The finger hook of a hand-held pipette is hollow from above, and this piece closes it. It goes on by hand without tools and stays on through daily wiping with 70% ethanol. 50,000 a year.

Take the centre of the hook's arch as origin, x toward the body, z up. The recess floor is an arch of R17.3 that runs off tangentially at 9° downhill toward the body. The recess is 0.7 deep and spans x -12.6 to 10.4. It is 11.7 wide at the hook's tip and 17.2 at the body, with R2.1 corners. At x -2.5 the hook has a hole, 3.1 along x by 3.3 across. Below z 12.4 it opens to 4.4 by 3.6. The user's finger lies under z 10.5, and nothing may reach it.

Polypropylene suits a moulded snap, and ethanol doesn't trouble it. The cover is a 1.8 mm shell that follows the arch, 0.1 inside the recess all round. It stands 1.1 proud, with its upper edge rounded to 0.8.

A solid peg couldn't pass the hole with barbs on it, so I split it into two prongs, each 0.9 thick, with a 1.2 gap. Each barb must give way by 0.4 mm over a free length of 4.9 mm. That strains the root by 1.5 × 0.9 × 0.4 / 4.9² = 2.2%, which polypropylene bears. The barbs' shoulders lie at z 12.2, so they pass the ledge by 0.2 before the rim seats. The prongs end at z 10.9, 0.4 mm short of the finger. Two slides in the tool form the barbs.

The model, in CadQuery:

```python
"""Hook cover.

Here x counts from the pipette's piston axis and z from the handle's lower rim.
The centre of the hook's arch, the brief's origin, lies at x -21.5, z 98.
"""

from math import cos, radians, sin, sqrt, tan
import cadquery as cq

TOP_SLANT, SHELF_Z, EDGE_R = 9, 95, 0.8
CROWN_X, CROWN_Z, CROWN_R = -21.5, 98, 18
FINGER_Z = 97
COVER_X0, COVER_X1, COVER_W0, COVER_W1 = -34, -11.2, 11.5, 17
COVER_T, COVER_PROUD = 1.8, 1.1
PEG_X, PEG_W = -24, 3
PEG_Z, PRONG_T, CATCH, SNAP_ROOM = 110.4, 0.9, 0.35, 0.2
PAD_X = 29
PUSHER_X0 = 12.4


def skyline(lift=0.0):
    """All that lies under the handle's top, seen from the side: hook arch, slanted top and ejector shelf."""
    r, lean = CROWN_R + lift, radians(TOP_SLANT)
    x, z = CROWN_X + r * sin(lean), CROWN_Z + r * cos(lean)
    wall = PUSHER_X0 - 0.7 + lift
    return (
        cq.Workplane("XZ")
        .moveTo(CROWN_X - r, CROWN_Z)
        .threePointArc((CROWN_X - r / sqrt(2), CROWN_Z + r / sqrt(2)), (x, z))
        .lineTo(wall, z - (wall - x) * tan(lean))
        .lineTo(wall + 0.2, SHELF_Z + lift)
        .lineTo(PAD_X, SHELF_Z + lift)
        .lineTo(PAD_X, 0)
        .lineTo(CROWN_X - r, 0)
        .close()
        .extrude(40, both=True)
    )


cover = (
    cq.Workplane("XY", origin=(0, 0, FINGER_Z))
    .polyline([(COVER_X1, COVER_W1 / 2), (COVER_X0, COVER_W0 / 2), (COVER_X0, -COVER_W0 / 2), (COVER_X1, -COVER_W1 / 2)])
    .close()
    .extrude(2 * CROWN_R)
    .edges("|Z")
    .fillet(2)
    .intersect(skyline(COVER_PROUD))
)

# the top's rim, without the line where the arch runs into the slant
slant_x = CROWN_X + (CROWN_R + COVER_PROUD) * sin(radians(TOP_SLANT))
cover = (
    cover.edges()
    .filter(lambda e: e.BoundingBox().zmin > CROWN_Z and abs(e.Center().x - slant_x) > 0.01)
    .fillet(EDGE_R)
    .cut(skyline(COVER_PROUD - COVER_T))
)

# the peg is split into two prongs, whose barbs pass their ledge before the cover seats
side, top, barb, tip = PEG_X + PEG_W / 2, CROWN_Z + CROWN_R, PEG_Z - SNAP_ROOM, PEG_Z - 1.5
prong = (
    cq.Workplane("XZ")
    .polyline([
        (side - PRONG_T, top), (side - PRONG_T, tip), (side - 0.2, tip),
        (side + CATCH + 0.1, barb - 0.3), (side + CATCH + 0.1, barb),
        (side, barb), (side, top),
    ])
    .close()
    .extrude(PEG_W / 2, both=True)
)

result = cover.union(prong).union(prong.mirror("YZ", (PEG_X, 0, 0)))
```
